A drone's two folding blades turn on bolts held from below in a hub. This piece holds the bolts' upper ends, so that the blades don't bend them over.

From the rotor's axis, the bolts stand at (±35, 0) mm with ground 6 mm shoulders. Two spacers of 6 mm diameter with M3 screws at (0, ±15) and a 10 mm centre post with an M4 screw set the height. Washers of 20 mm diameter lie under the piece at the bolts. At 4,700 rpm each blade pulls outward with 2.1 kN, and half of that arrives here. The bolts must fit closely, or the blades shake. Every gram spins. Rain and spray reach it. We need 1,600 a year.

The load is a straight pull of 1.05 kN between two holes, so a flat strip carries it best. I take 3 mm 6061 sheet, laser-cut, with the bolt holes cut small and reamed to 6.05 mm in a jig, since a laser edge is too rough for a ground shoulder. Bare aluminium would pit in rain and spray, so the strap is anodised black after reaming; a film of 10 µm narrows the holes by only 0.01 mm.

The strip is 20 mm wide, like the washers under it. At a bolt hole, 13.95 × 3 mm remain, which makes 25 MPa. Between the holes there is metal to spare, so two windows of 16 × 9 mm save about 2 g. They leave 11 × 3 mm, the weakest section, at 32 MPa.

Two short arms, 11 mm wide, reach out to the spacers. The screw holes there and at the centre have clearance, so the reamed holes alone fix the strap's place.

The part in CadQuery (millimetres):

```python
"""Propeller strap. The blade bolts' shoulders key it to the yoke, so no torque reaches its centre screw."""

import cadquery as cq

M3_CLEAR, M4_CLEAR = 3.4, 4.5
BLADE_BOLT = 35
BLADE_ROOT_R = 11
BLADE_PIN_HOLE = 6.05
YOKE_CORNER = 4
SPACER_SIDE = 15
SPACER_D = 6
STRAP_THICK, STRAP_WINDOW, STRAP_WINDOW_AT = 3, (16, 9), 16
BLADE_BOLTS, SPACERS = [(BLADE_BOLT, 0), (-BLADE_BOLT, 0)], [(0, SPACER_SIDE), (0, -SPACER_SIDE)]
bolt_hole = BLADE_PIN_HOLE

blade_w, spacer_w = 2 * BLADE_ROOT_R - 2, 2 * SPACER_D - 1
spacer_arm = cq.Workplane("XY").slot2D(2 * SPACER_SIDE + spacer_w, spacer_w, 90).extrude(STRAP_THICK)
inner_corners = cq.selectors.BoxSelector(
    (-spacer_w / 2 - 1, -blade_w / 2 - 1, 0), (spacer_w / 2 + 1, blade_w / 2 + 1, STRAP_THICK)
)

strap = (
    cq.Workplane("XY")
    .slot2D(2 * BLADE_BOLT + blade_w, blade_w)
    .extrude(STRAP_THICK)
    .union(spacer_arm)
    .edges("|Z")
    .edges(inner_corners)
    .fillet(YOKE_CORNER)
    .faces(">Z")
    .workplane(origin=(0, 0, 0))
    .rarray(2 * STRAP_WINDOW_AT, 1, 2, 1)
    .slot2D(*STRAP_WINDOW)
    .cutThruAll()
)
for places, d in ((BLADE_BOLTS, bolt_hole), (SPACERS, M3_CLEAR), ([(0, 0)], M4_CLEAR)):
    strap = strap.faces(">Z").workplane(origin=(0, 0, 0)).pushPoints(places).hole(d)

result = strap
```
